A wire bonder's tool arm rocks through about 5° on two small ball bearings. Springs on the shaft load the bearings lengthwise so that they have no play. Needed: the piece that passes this load from one bearing to the other inside the arm's hub.

Measured from one end of the hub:

- The hub is 32 mm long, with a 12.99 mm bore right through.
- A 686 bearing (6 × 13 × 5 mm) is pressed in flush with each end, so their inner faces lie at 5 and 27 mm.
- The outer rings rock with the arm. The inner rings, 8.2 mm across, stand still with the 6 mm shaft and may not be touched.
- The springs press with 23 N.
- The piece goes in after the first bearing, and can't be reached afterwards.

The bearings are greased for life, in a clean, dry room. 200 pieces a year.

The spring load enters through an inner ring, crosses the balls to the outer ring, and has to reach the other outer ring. Without a spacer only the press fits in the hub would carry it. A plain tube between the two outer rings gives it a direct path.

- **Length 22 mm:** the distance between the bearings' inner faces.
- **Outside 12.9 mm:** it slips into the 12.99 mm bore by hand, and the bore keeps it in line with the rings.
- **Bore 11 mm:** this leaves 1.4 mm all round to the inner rings, so nothing rubs while the arm rocks. The wall of 0.95 mm bears on the outer rings only.

The load is small: 23 N on 35.7 mm² is 0.6 MPa.

It is turned from 303 stainless bar. The steel is only passivated, so no coating alters the length or flakes into the bearings.

The model, in CadQuery:

```python
"""Arm spacer. z = 0 is its own end, 5 mm into the hub; HUB_Y gives the hub's two ends from the machine's middle plane."""

import cadquery as cq

HUB_Y = (-20, 12)

BEARING = {624: (4, 6.9, 13, 5), 626: (6, 10.2, 19, 6), 684: (4, 5.6, 9, 4), 686: (6, 8.2, 13, 5)}


def make_ring(bore, outside, length):
    return cq.Workplane("XY").circle(outside / 2).circle(bore / 2).extrude(length)


hub = HUB_Y

result = make_ring(11, BEARING[686][2] - 0.1, hub[1] - hub[0] - 2 * BEARING[686][3])
```
